A servo motor drives the base gearbox of a heavy robot through this pinion: 44 N·m rated, 120 N·m peak, 3,000 rpm, both directions.

Datum: the seat of the gearbox case, z negative towards the motor.
- Three planet gears share the load. Each has 60 teeth of module 2.5 with a profile shift of -0.4, lies 90 mm from the pinion's axis and spans z = -33 to -17.
- An oil seal of 40 x 55 x 7 sits at z = -62 to -55.
- The motor's hollow shaft has its mouth at z = -221. Its bore is 30 mm and 50 mm deep, with a keyway for an 8 x 7 x 36 key centred at z = -246.

The motor stands above the gearbox, so the pinion hangs from its shaft, teeth down. There is no other bearing. The pinion is fitted to the motor first and then pushed through the seal, teeth foremost, without harming the lip. The teeth run in oil. 500 a year.

Shaft and teeth are one piece of 16MnCr5: turned, keyseated, hobbed, case-hardened to 60 HRC and ground. A separate gear would need a joint inside a 37 mm diameter.

The planets' centre distance gives 12 teeth: 2.5 x (12 + 60) / 2 = 90 mm. So few teeth would be undercut, so they are shifted by +0.4, which matches the planets. The tips then measure 37 mm and pass through the 40 mm seal. Behind them a short cone rises to the seal's journal and opens the lip gently.

The teeth are 17.5 mm wide against the planets' 16. Behind them a 25 mm neck, just below the 25.75 mm root diameter, lets the hob run out. It is the thinnest section, and 120 N·m gives 39 MPa of shear there.

From the seal to the motor the shaft stays 40 mm thick, because the teeth overhang the motor by almost 200 mm. The planets centre them.

The shank slides into the motor's bore, and nothing in its shape stops it from dropping out again. Retaining compound in the bore holds it endwise against its own weight; the key carries the torque.

The model, in CadQuery:

```python
"""A1 pinion."""

import math
import cadquery as cq


def polar(r, degrees):
    return r * math.cos(math.radians(degrees)), r * math.sin(math.radians(degrees))


LEAD_IN = 0.5
LARGE_KEY = dict(w=8, h=7, length=36, sunk=4)  # DIN 6885 A
MAIN_MOTOR = dict(bore=30, deep=50)
MOTOR_SPIGOT = 4
CYCLO = dict(pinion=12, shift=0.4, planet_z=(-33, -17))
MODULE = 2.5
FLANGE_FACE = -67
RISER_HEIGHT = 158
PINION_SEAL = (40, 55, 7)  # wider than the teeth that pass through it
SEAL_Z = (-62, -62 + PINION_SEAL[2])
BACKLASH = 0.12


def half_tooth(r, module, teeth, shift=0, backlash=0):
    """Half the angle, in degrees, that a 20 degree involute tooth covers at radius r."""
    pressure = math.radians(20)
    at_r = math.acos(min(module * teeth / 2 * math.cos(pressure) / r, 1))
    return math.degrees((math.pi / 2 + 2 * shift * math.tan(pressure) - backlash / module) / teeth + math.tan(pressure) - pressure - math.tan(at_r) + at_r)


def tip_diameter(module, teeth, shift=0):
    return module * (teeth + 2 + 2 * shift)


def tooth_gap(module, teeth, z0, z1, shift=0, backlash=BACKLASH):
    """The gap between two teeth of a spur gear, centred on +x."""
    root, beyond = module * (teeth / 2 - 1.25 + shift), tip_diameter(module, teeth, shift) / 2 + 0.1
    start = max(root, module * teeth / 2 * math.cos(math.radians(20)))
    radii = [root] + [start + (beyond - start) * (k / 5) ** 1.5 for k in range(6)]
    right, left = ([polar(r, side * (180 / teeth - half_tooth(r, module, teeth, shift, backlash))) for r in radii] for side in (-1, 1))
    return (
        cq.Workplane("XY", origin=(0, 0, z0))
        .moveTo(*left[0])
        .threePointArc((root, 0), right[0])
        .lineTo(*right[1])
        .spline(right[2:], includeCurrent=True)
        .lineTo(beyond + module, 0)
        .lineTo(*left[-1])
        .spline(left[-2:0:-1], includeCurrent=True)
        .close()
        .extrude(z1 - z0)
    )


motor_face = FLANGE_FACE - RISER_HEIGHT
mouth, neck, (z0, z1) = motor_face + MOTOR_SPIGOT, SEAL_Z[1] + 2.5, CYCLO["planet_z"]
teeth, shift = CYCLO["pinion"], CYCLO["shift"]

# Shank for the motor's hollow shaft, journal for the lip seal with the cone that opens its lip, neck for the hob, teeth.
back, front = mouth - MAIN_MOTOR["deep"] + 2, z1 + 1
shank, journal = MAIN_MOTOR["bore"] / 2, PINION_SEAL[0] / 2
neck_r, tip = 10 * MODULE / 2, tip_diameter(MODULE, teeth, shift) / 2
shaft = (
    cq.Workplane("XZ")
    .polyline([
        (0, back),
        (shank - LEAD_IN, back),
        (shank, back + LEAD_IN),
        (shank, mouth),
        (journal - LEAD_IN, mouth),
        (journal, mouth + LEAD_IN),
        (journal, SEAL_Z[1]),
        (journal - 1.5, neck),
        (neck_r, neck),
        (neck_r, z0 - 0.5),
        (tip, z0 - 0.5),
        (tip, front - LEAD_IN),
        (tip - LEAD_IN, front),
        (0, front),
    ])
    .close()
    .revolve(360, (0, 0, 0), (0, 1, 0))
)

# a tooth points along +x
gap = tooth_gap(MODULE, teeth, z0 - 2, z1 + 2, shift)
for k in range(teeth):
    shaft = shaft.cut(gap.rotate((0, 0, 0), (0, 0, 1), 360 * (k + 0.5) / teeth))

keyseat = (
    cq.Workplane(cq.Plane(
        origin=(shank - LARGE_KEY["sunk"], 0, mouth - MAIN_MOTOR["deep"] / 2),
        xDir=(0, 0, 1),
        normal=(1, 0, 0),
    ))
    .slot2D(LARGE_KEY["length"], LARGE_KEY["w"])
    .extrude(LARGE_KEY["h"])
)

result = shaft.cut(keyseat)
```
